This block closes either end of a linear table and carries what is mounted there; one design must serve both ends, 800 a year. Heights are from the machine bed, y from the centreline. The base is 150 mm wide and 55 mm high, with M4 threads in its end at (y ±69, z 45) and (±52, 6.5). A cover rests on the block: its flanges are 35 mm to each side with their underside at z = 51, and its arch has an inner radius of 25.5 mm about z = 36. A 40 × 40 × 10 mm fan with holes on 32 mm centres blows inwards at z = 26. Two M5 bumper studs enter the inner face at (±27, 41.5), each pushing with up to 400 N. Two sealing strips end on top at y = ±45, z = 55, each held by M3 screws 33 mm apart and a 2 mm pin, 3.75 mm from the outer face.

Everything meets in one plate, so I mill it from 6061 flat bar, 14 mm thick. That takes the M5 bumper threads, 9.2 mm deep, without their drill points breaking through the outer face.

The fan sits in a 7.5 mm pocket, which leaves 6.5 mm of metal for its screws. A 38 mm bore lets the air through. At the other end the same pocket takes a finger guard as the outlet.

The top follows the cover: a seat at z = 51 and an arch of 25.3 mm radius, 0.2 mm smaller than the cover's inside. The seat is 2.2 mm wider than the flange on each side, so the 2.1 mm corner radii stay clear of it.

The block starts 1 mm above the bed and is 149 mm wide, so it never holds the base off the bed or stands out at the sides. Strip screw threads end at z = 45.8, above the bumper threads. Two M4 holes beside the fan can take a filter or duct.

The model, in CadQuery:

```python
"""End block. Its inner face lies at x = 0."""

import math
import cadquery as cq

BOTH = (-1, 1)
PITCH = {2: 0.4, 2.5: 0.45, 3: 0.5, 4: 0.7, 5: 0.8, 6: 1}  # ISO 261 coarse threads
CLEAR = {2: 2.4, 2.5: 2.9, 3: 3.4, 4: 4.5, 5: 5.5, 6: 6.6}  # ISO 273 medium clearance holes
RUN_OUT = 2  # pitches of drilled hole under a blind thread
POINT = 140  # angle of a drill's point
PRESS = 0.02
LEAD_IN = 0.3


def pair(*values):
    return sorted(s * v for v in values for s in BOTH)


BASE_H = 55
DOME_Z, DOME_R = 36, 28
STRIP_Y = 45
DOME_T = 2.5
FLANGE_Z = 51
CLAMP_W = 7.5
CLAMP_SPAN = 33
PIN_D = 2
PIN_DEPTH = 6
END_T, END_W, END_Z = 14, 149, 1
CLAMP_Y = pair(STRIP_Y - CLAMP_SPAN / 2, STRIP_Y + CLAMP_SPAN / 2)
NOTCH_Y, NOTCH_R = 37.2, 2.1  # seat of the cover
END_SCREWS = [(y, 45) for y in pair(69)] + [(y, 6.5) for y in pair(52)]
END_BORE_D = 8
END_BORE_DEPTH = 4.5
FAN = 40
FAN_Z = 26
FAN_R = 3.5
FAN_BORE = 38
FAN_HOLES = 32
FAN_PLAY = 0.6
FAN_POCKET = 7.5
FAN_SCREWS = [(y, FAN_Z + z) for y in pair(FAN_HOLES / 2) for z in pair(FAN_HOLES / 2)]
BUMPER_Y = 27
BUMPER_Z = 41.5
POST_SEAT = 9.2  # depth of a post's thread in the end block
DUCT_HOLES, DUCT_THREAD = [(y, 31.5) for y in pair(BUMPER_Y)], 6  # M4 beside the fan, for a filter or a duct

# Both faces are drawn in (y, z), with the normal out of the block
INNER = cq.Plane(origin=(0, 0, 0), xDir=(0, -1, 0), normal=(-1, 0, 0))
OUTER = cq.Plane(origin=(END_T, 0, 0), xDir=(0, 1, 0), normal=(1, 0, 0))
TOP = cq.Plane.XY()


def drill(d, depth, mouth):
    """A blind hole that ends in the drill's point."""
    tip = depth + d / 2 / math.tan(math.radians(POINT / 2))
    return (
        cq.Workplane("XZ")
        .polyline([(0, 0), *mouth, (d / 2, -depth), (0, -tip)])
        .close()
        .revolve(360, (0, 0, 0), (0, 1, 0))
    )


def tap(m, depth):
    """A blind thread with its drilled run-out."""
    d = m - PITCH[m]
    return drill(d, depth + RUN_OUT * PITCH[m], [(m / 2, 0), (m / 2, -depth), (d / 2, -depth)])


def seat(d, depth):
    """A hole that takes a pin, plug or spring, with a lead-in."""
    return drill(d, depth, [(d / 2 + LEAD_IN, 0), (d / 2, -LEAD_IN)])


def at(plane, spots, tool):
    shape = tool.val()
    return cq.Workplane(plane).pushPoints(spots).eachpoint(lambda loc: shape.moved(loc), True)


END_CLAMP_HOLES = [(END_T - CLAMP_W / 2, y, FLANGE_Z if abs(y) < NOTCH_Y else BASE_H) for y in CLAMP_Y]
END_PIN_HOLES = [(END_T - CLAMP_W / 2, y, BASE_H) for y in pair(STRIP_Y)]
END_CLAMP_THREAD = 45.8  # the height at which the clamp screws' threads end

notch = (
    cq.Workplane("YZ")
    .center(0, BASE_H)
    .rect(2 * NOTCH_Y, 2 * (BASE_H - FLANGE_Z))
    .extrude(END_T)
)
arch = cq.Workplane("YZ").center(0, DOME_Z).circle(DOME_R - DOME_T - 0.2).extrude(END_T)
fan_pocket = (
    cq.Workplane(OUTER)
    .center(0, FAN_Z)
    .rect(FAN + FAN_PLAY, FAN + FAN_PLAY)
    .extrude(-FAN_POCKET)
    .edges("|X")
    .fillet(FAN_R)
)

block = (
    cq.Workplane("YZ")
    .center(0, (END_Z + BASE_H) / 2)
    .rect(END_W, BASE_H - END_Z)
    .extrude(END_T)
    .edges("|X")
    .fillet(1)
    .cut(notch)
    .union(arch)
    .edges("|X")
    .filter(lambda e: abs(e.Center().z - FLANGE_Z) < 0.001)
    .fillet(NOTCH_R)
    .cut(fan_pocket)
)

face = cq.Workplane(OUTER)
block = block.copyWorkplane(face).pushPoints([(0, FAN_Z)]).hole(FAN_BORE)
block = block.copyWorkplane(face).pushPoints(FAN_SCREWS).hole(3)
block = block.copyWorkplane(face).pushPoints(END_SCREWS).cboreHole(CLEAR[4], END_BORE_D, END_BORE_DEPTH)

block = block.cut(at(INNER, [(y, BUMPER_Z) for y in pair(BUMPER_Y)], tap(5, POST_SEAT)))
block = block.cut(at(OUTER, DUCT_HOLES, tap(4, DUCT_THREAD)))
for hole in END_CLAMP_HOLES:
    block = block.cut(at(TOP, [hole], tap(3, hole[2] - END_CLAMP_THREAD)))
block = block.cut(at(TOP, END_PIN_HOLES, seat(PIN_D - PRESS, PIN_DEPTH)))

result = block
```
